Below a pipette's handle, this part guides the piston, leads its air to a disposable tip and comes off for washing and autoclaving at 121 °C; 50,000 are made a year. From its lower end, the tip (7.4 mm mouth, taper 0.07 mm in diameter per mm) seats 9 mm deep, and an ejector sleeve leaves 7.9 mm across at 10.9 mm height, 8.7 mm at 51.4 mm and 14.5 mm from 55.5 to 110 mm. A seal lip, 10.4 mm across when free, must sweep 80.1 mm² with 0.15 mm press a side between 61.8 and 77.5 mm, its nose reaching down to 58.6 mm; a spring seat 11.4 mm across rests at 81 mm with up to 8.7 N, an 11.1 mm piston flange moves above it, and the frame's rim lies at 116.5 mm, with an M15 × 0.75 thread above and two rods passing 8.7 mm from the axis, while stabbing on a tip brings 50 N upward. A calibration sleeve in the frame, its underside at 124.1 mm, must be free to screw down one turn of 0.75 mm and then stop on this part's top.

I mould bore, air channel and tip cone as one PVDF piece, which stands steam and leaves no joint to leak.

A swept area of 80.1 mm² means a 10.1 mm bore. Half a degree of moulding draft over its 21.2 mm would open it by 0.19 mm on the radius, more than the lip's 0.15 mm press, so the bore is reamed true. A 1.5 mm lead-in from 10.7 mm lets the lip enter, and the ledge above carries the spring seat.

The piston works above the neck, since only 8.7 mm is free lower down. There the outside stays within 8.5 mm round a channel of 4.6 to 5.6 mm, tapered for its long core.

The cone grows from 6.8 to 7.7 mm over 13 mm and grips the tip by about 0.03 mm on the diameter. The mould parts at the flange, so no line crosses the cone.

That 17 mm flange seats on the frame's rim and passes on the 50 N. Even if all of it bore on the cone's end face, that would be 50/15.6 mm² = 3.2 MPa.

The part in build123d (millimetres):

```python
"""Cylinder. Its lower end lies at Z = 0; the constants count heights from the handle's lower rim, 110.5 above that end."""

from build123d import *

BORE = 10.1
PITCH = 0.635
OVERRUN = 0.2
STROKE = 20 * PITCH + 0.06
OVER = OVERRUN * PITCH
FRAME_Z = 6
SOCKET_R = 8.6
CYLINDER_THREAD = 15
FINE = 0.75  # pitch of the M15 thread and of the calibration sleeve's thread
PLATFORM = 55
NUT_L = 8
NUT_LEAD = 2.5
SCREW_TAIL = 2
NUT_Z = PLATFORM + NUT_LEAD - NUT_L
SCREW_Z = NUT_Z - SCREW_TAIL - OVER
HEAD_H = 1.5
ROD_Z = SCREW_Z - HEAD_H
FIRST_STOP = ROD_Z - STROKE
WASHER_T = 1.5
PLUG_T = 3
BLOW_SPRING = (0.8, 7.5, 6, 21, 15)
BLOW_SPRING_Z = FIRST_STOP - WASHER_T - BLOW_SPRING[4]
CAGE_Z = BLOW_SPRING_Z - PLUG_T
CONE_Z = -110.5
CONE_D = 6.8
TAPER = 0.07
TAPER_L = 13
BORE_FLOOR, LEDGE, LEAD_IN, CHAMBER_R, CYLINDER_TOP, FLANGE_T = -52.2, -29.5, 1.5, 5.75, CAGE_Z - FINE, 2
LIP_PRESS = 0.15


def spin(points, mode=Mode.ADD):
    """Revolves a profile of (radius, height) about Z."""
    with BuildSketch(Plane.XZ) as profile:
        with BuildLine():
            Polyline(*points, close=True)
        make_face()
    return revolve(profile.sketch, Axis.Z, mode=mode)


ledge, flange, top, floor = (z - CONE_Z for z in (LEDGE, FRAME_Z, CYLINDER_TOP, BORE_FLOOR))
with BuildPart() as cylinder:
    spin([(2.3, 0), (CONE_D / 2 - 0.2, 0), (CONE_D / 2, 0.2), ((CONE_D + TAPER * TAPER_L) / 2, TAPER_L), (4.22, floor - 4.8), (6.6, floor - 0.8), (6.95, ledge),
          (7.25, flange - FLANGE_T), (SOCKET_R - 0.1, flange - FLANGE_T), (SOCKET_R - 0.1, flange), (CYLINDER_THREAD / 2, flange), (CYLINDER_THREAD / 2, top),
          (CHAMBER_R + 0.38, top), (CHAMBER_R, ledge), (BORE / 2 + 2 * LIP_PRESS, ledge), (BORE / 2, ledge - LEAD_IN),
          (BORE / 2, floor), (BORE / 2 - 0.26, floor), (BORE / 2 - 0.27, floor - 0.8), (2.8, floor - 4)])

result = cylinder.part
```
